The part is the piston of a double-acting air cylinder that raises and lowers a capping head by 50 mm at 100 mm/s.

The bore is 20 mm, hard-anodised aluminium. From the lower bumper's face to the bore's upper end there are 68 mm, and the whole stroke must fit in them. The piston sits on the end of a 10 mm rod with an M5 thread in its end, and one countersunk M5 x 20 screw from above holds it. The bumper is a rubber ring of 10 x 15 mm.

Air at 6.3 bar acts on either side, up to 198 N. The air has no oil. Seal to use: O-ring 15 x 2.5. A split guide ring, 20 x 17 x 4 mm, filled PTFE, is in stock. 24 a year.

68 mm less the 50 mm stroke leaves 18 mm for the piston. It is 14 mm long, so 4 mm stay free at the top.

Bare aluminium would wear on the hard bore without oil, so the metal must not touch. The body is 19.6 mm, 0.2 mm clear all round, and the guide ring in a 17 mm groove, 4.2 mm wide, does the running. The O-ring's groove is 15.8 mm across and 3.3 mm wide, which squeezes the 2.5 mm ring by 16%.

A 10.1 mm socket, 3 mm deep, centres the piston on the rod. The screw's head sinks flush in the top and costs no length. That leaves 9 mm of M5 in the rod for 198 N. Put in dry, this screw has nothing to lock it, and air can leak from one side of the piston to the other through the socket and the 5.5 mm hole. If the screw works loose, the capping head drops off its piston. So the screw goes in with threadlocker on its thread and all round under its head, which locks it and seals the hole. Screw, rod and piston are degreased first, and the cylinder gets no air until the threadlocker has cured.

All of it is round, so it is turned from 6061 bar and finished from the other end after parting off.

CAD program (build123d, mm):

```python
"""Slide piston. Only its seal and its wear band touch the bore."""

from build123d import *

SLIDE_BORE = 20
SLIDE_ROD_D = 10
SLIDE_PISTON_H = 14
ROD_SINK = 3
WEAR_BAND_ROOT, WEAR_BAND_W, WEAR_BAND_Z, SLIDE_SEAL_Z = 17, 4, 3.8, 9.5
M5 = (5, 0.8)
CLEAR = {3: 3.4, 4: 4.5, 5: 5.5, 6: 6.6, 8: 9, 10: 11, 12: 13.5}


def outline(*points, plane=Plane.XY, radius=0):
    """A closed sketch through points; a third number on a point chamfers that corner."""
    corners = []
    for before, point, after in zip(points[-1:] + points[:-1], points, points[1:] + points[:1]):
        here = Vector(*point[:2])
        corners += [here + (Vector(*other[:2]) - here).normalized() * point[2] for other in (before, after)] if len(point) > 2 else [here]
    with BuildSketch(plane) as sketch:
        with BuildLine():
            Polyline(*[a for a, b in zip(corners, corners[1:] + corners[:1]) if (a - b).length > 1e-6], close=True)
        make_face()
        if radius:
            fillet(sketch.vertices(), radius)
    return sketch.sketch


def section(*points):
    """The half section (diameter, z, chamfer) of a round piece."""
    return outline(*[(d / 2, *rest) for d, *rest in points], plane=Plane.XZ)


def seal_groove(d, root, z, width, *edge):
    """The four corners of a groove, in the order of rising z; a further number chamfers its two edges."""
    return (d, z - width / 2, *edge), (root, z - width / 2), (root, z + width / 2), (d, z + width / 2, *edge)


d, socket, hole, head = SLIDE_BORE - 0.4, SLIDE_ROD_D + 0.1, CLEAR[5], 2.24 * M5[0]
with BuildPart() as piston:
    revolve(section((socket, 0, 0.3), (d, 0, 0.5), *seal_groove(d, WEAR_BAND_ROOT, WEAR_BAND_Z, WEAR_BAND_W + 0.2),
                    *seal_groove(d, SLIDE_BORE - 4.2, SLIDE_SEAL_Z, 3.3), (d, SLIDE_PISTON_H, 0.5),
                    (head, SLIDE_PISTON_H), (hole, SLIDE_PISTON_H - (head - hole) / 2), (hole, ROD_SINK), (socket, ROD_SINK)), Axis.Z)  # threadlocker under the screw's head seals this hole

result = piston.part
```
